Where its tether leaves, a sewer crawler has a stiff tube that guides the cable and takes sideways pull. Datum: the end face of the plug body it screws into; distances run backward.

- Plug body: M12 x 1 thread, 11 mm deep, in front of the datum.
- Union cap: 16 mm bore from 0.5 to 20 mm, which supports the tube and must be sealed against it. To unplug the tether, the cap is unscrewed and slides back 20 mm along the tube.
- Tether: 6.3 mm, through the middle. A gland, M16 x 1.5 with 8 mm of thread, seals it at the far end and stands 26 mm out.
- Worst load: 1500 N across at the gland's mouth.
- The tube is tightened with a spanner.
- Grit, sewage, 5 m of water.
- 150 a year.

Bending at the cap's mouth sizes this part. The stem ends at 98 mm and the gland's mouth is at 124, so 1500 N acts 104 mm behind the cap: 156 N m. A 16 mm shank with a 7 mm bore for the tether has a section modulus of 384 mm3, which gives 406 MPa. Stainless 304 would bend. I use 420, quenched and tempered to a yield of about 750 MPa.

The shank is ground to 15.96 mm, to slide in the cap, and an O-ring groove at 10 mm seals it there. It stays plain to 44 mm, so the cap can back off at least 23 mm. A 1 mm radius ends it, since a sharp corner there would raise the stress.

Behind it the stem grows to 19 and then 25 mm, and ends in a 22 mm hexagon for the spanner, tapped for the gland. It is turned and drilled from both ends, because it is 108 mm long in all.

CAD program (build123d, mm):

```python
"""Tether stem."""

from functools import cache
from math import radians, tan
from build123d import *

PITCH = {2: 0.4, 3: 0.5, 4: 0.7, 5: 0.8, 6: 1, 8: 1.25, 10: 1.5}
CORD_GROOVE_W = 2
CORD_GROOVE_H = 1.15
TETHER_BORE = 7
STEM_THREAD, STEM_THREAD_L = 12, 10  # M12 x 1
STEM_D = 16
STEM_SEAL_AT = 10
STEM_SHANK = STEM_D - 0.04  # 16 e7, ground
STEM_HEX, STEM_SLEEVE_D, STEM_BAND_D, STEM_STEP, STEM_BAND_FROM, STEM_HEX_FROM, STEM_L = 22, 19, 25, 44, 62, 71, 98
STEM_RELIEF_D, STEM_RELIEF_L, STEM_TAP, STEM_DRILL = 10.6, 2, 11, 36
STEM_OUTSIDE = [(STEM_THREAD, -STEM_THREAD_L, 0.7), (STEM_THREAD, 0), (STEM_SHANK, 0, 0.3), (STEM_SHANK, STEM_STEP, -1), (STEM_SLEEVE_D, STEM_STEP, 0.3), (STEM_SLEEVE_D, STEM_BAND_FROM),
                (STEM_BAND_D, STEM_BAND_FROM, 1), (STEM_BAND_D, STEM_L, 1.7)]
TETHER_D, CAMERA_CABLE_D = 6.3, 4
GLANDS = {"Rear gland": (16, 1.5, 8, 18, 18, TETHER_D + 0.2), "Small gland": (8, 1.25, 6, 11, 18, CAMERA_CABLE_D + 0.2), "Tether gland": (16, 1.5, 8, 20, 26, TETHER_D + 0.2),
          "Outlet gland": (12, 1.5, 6, 14, 17, TETHER_D + 0.2)}


def section(outside, inside=None):
    """Half section of a turned piece about z. A corner is (diameter, z); a third number is its chamfer or, if negative, its radius."""
    inside = inside or [(0, outside[0][1]), (0, outside[-1][1])]
    corners = outside + inside[::-1]
    with BuildSketch(Plane.XZ, mode=Mode.PRIVATE) as half:
        with BuildLine():
            Polyline([(c[0] / 2, c[1]) for c in corners], close=True)
        make_face()
        for d, z, size in (c for c in corners if len(c) == 3):
            corner = half.vertices().sort_by_distance((d / 2, z, 0))[0]
            chamfer(corner, size) if size > 0 else fillet(corner, -size)
    return half.sketch


def band(d0, d1, z0, z1):
    """Half section of a ring or groove."""
    return section([(d1, z0), (d1, z1)], [(d0, z0), (d0, z1)])


def seal_groove(bore, at):
    """Groove for an O-ring that seals against this bore."""
    return band(bore - 2 * CORD_GROOVE_H, bore + 1, at - CORD_GROOVE_W / 2, at + CORD_GROOVE_W / 2)


@cache
def tapped_hole(size, thread, drill, pitch=None):
    """A blind tapped hole down from z = 0, with its drill's point."""
    core = size - (pitch or PITCH[size])
    with BuildPart(mode=Mode.PRIVATE) as hole:
        revolve(section([(0.01, -drill - core / 2 * tan(radians(20))), (core, -drill), (core, -thread), (size, -thread), (size, 0)]), Axis.Z)
    return hole.part


def up(z):
    return Pos(0, 0, z)


with BuildPart() as stem:
    revolve(section(STEM_OUTSIDE, [(TETHER_BORE, -STEM_THREAD_L), (TETHER_BORE, STEM_L)]), Axis.Z)
    with BuildSketch(Plane.XY.offset(STEM_HEX_FROM)):
        Circle(STEM_BAND_D)
        RegularPolygon(STEM_HEX / 2, 6, major_radius=False, mode=Mode.SUBTRACT)
    extrude(amount=STEM_L - STEM_HEX_FROM, mode=Mode.SUBTRACT)
    revolve(band(STEM_RELIEF_D, STEM_THREAD + 1, -STEM_RELIEF_L, 0), Axis.Z, mode=Mode.SUBTRACT)
    revolve(seal_groove(STEM_D, STEM_SEAL_AT), Axis.Z, mode=Mode.SUBTRACT)
    size, pitch = GLANDS["Tether gland"][:2]
    add(up(STEM_L) * tapped_hole(size, STEM_TAP, STEM_DRILL, pitch), mode=Mode.SUBTRACT)

result = stem.part
```
